- Upper rail of the fixed middle part of a robot's spray boom. It lies level, across the machine; the datum is its middle.
- Two carrier arms are welded to its front side, 252 mm left and right.
- Posts join it to an equal lower rail, 150 mm below between centres, at 252, 500 and 1,177.5 mm to each side.
- A folding wing starts at 1,190 mm on each side and reaches to 2,230 mm. The wing's upper hinge plate is welded on top of this rail's end.
- An obstacle pushes a wing's tip backward with up to 70 N before the wing gives way. Both rails share that.
- Keep it light: it hangs far behind the rear wheels.
- 20 a year, outdoors.

The tip's push sets the size. At the carrier arm it has a lever of 2,230 − 252 = 1,978 mm, so each rail gets 70 N × 1.978 m / 2 = 69 N m. A square tube of 25 × 25 × 1.5 mm has a section modulus of 0.97 cm³, which gives 71 MPa.

I choose S355 for the drivers' sake. The rails then yield only at about 350 N on the tip, five times the push at which a wing should let go. Mild steel would yield at about 230 N for the same weight.

Square tube gives flat faces for the posts, arms and hinge plates, so every joint is a straight cut. The rail is just sawn to 2,380 mm and has no holes. It weighs about 2.5 kg.

The part in CadQuery (millimetres):

```python
"""Boom top rail."""

import cadquery as cq

BOOM_TUBE = 25
BOOM_WALL = 1.5
BOOM_X = 1190


def box_tube(w, h, wall, start, end):
    """Hollow section along X with corners of two walls' radius."""
    length = end - start
    outer = (
        cq.Workplane("YZ", origin=(start, 0, 0))
        .rect(w, h)
        .extrude(length)
        .edges("|X")
        .fillet(2 * wall)
    )
    bore = (
        cq.Workplane("YZ", origin=(start, 0, 0))
        .rect(w - 2 * wall, h - 2 * wall)
        .extrude(length)
        .edges("|X")
        .fillet(wall)
    )
    return outer.cut(bore)


start = -BOOM_X
end = BOOM_X

result = box_tube(BOOM_TUBE, BOOM_TUBE, BOOM_WALL, start, end)
```
